A self-driving laboratory base has four upright steel posts that carry a frame, and a loose plastic top cover. This part ties two post heads together along the base and holds up the cover.

- Each post is a steel tube 40 mm square and ends in a steel pad of the same size, from 340 to 352 mm above the floor. The facing sides of pads and posts are flush, 560 mm apart.
- The underside of the cover's flat top lies 348 mm above the floor and rests on this part along its whole length.
- Someone may lean on the cover: take 200 N at mid-span. It should not sag visibly.
- Dry indoor use, joined permanently to the chassis.
- 100 a year.

This is a short beam with a flat top, so I take stock steel angle, 30 x 30 x 3 mm, and saw it to 560 mm. One leg lies flat at 348 mm and gives the cover a 30 mm wide seat. The other hangs down at the outside and gives the stiffness. Flat bar of the same thickness would seat the cover too but would bend under a hand.

With 200 N in the middle the moment is 200 x 560/4 = 28,000 N mm. The angle's section modulus is about 680 mm³, which alone would give 41 N/mm² and a sag of 0.24 mm. But an angle loaded along one leg also bends sideways. With free ends that raises the stress to about 53 N/mm², still far below the yield of S235, and the sag to about 0.37 mm, which nobody sees. The welded ends make both smaller.

Square ends butt against the pads and, below 340 mm, against the posts, and are welded there. S235 welds readily to the posts and is powder-coated with the whole chassis, so the bar needs no holes and no finish of its own.

The model, in OpenSCAD:

```openscad
// Long bar, drawn upside down: the cover's seat is z = 0, and the outer leg rises from it. x runs along the bar, from its middle.

$fn = 96;

POST_Y = 300;
POST = 40;
BAR = 30;
BAR_T = 3;

length = 2 * POST_Y - POST;

translate([-length / 2, 0, 0])
    rotate([90, 0, 90])
        linear_extrude(length)
            polygon([[0, 0], [BAR, 0], [BAR, BAR_T], [BAR_T, BAR_T], [BAR_T, BAR], [0, BAR]]);
```
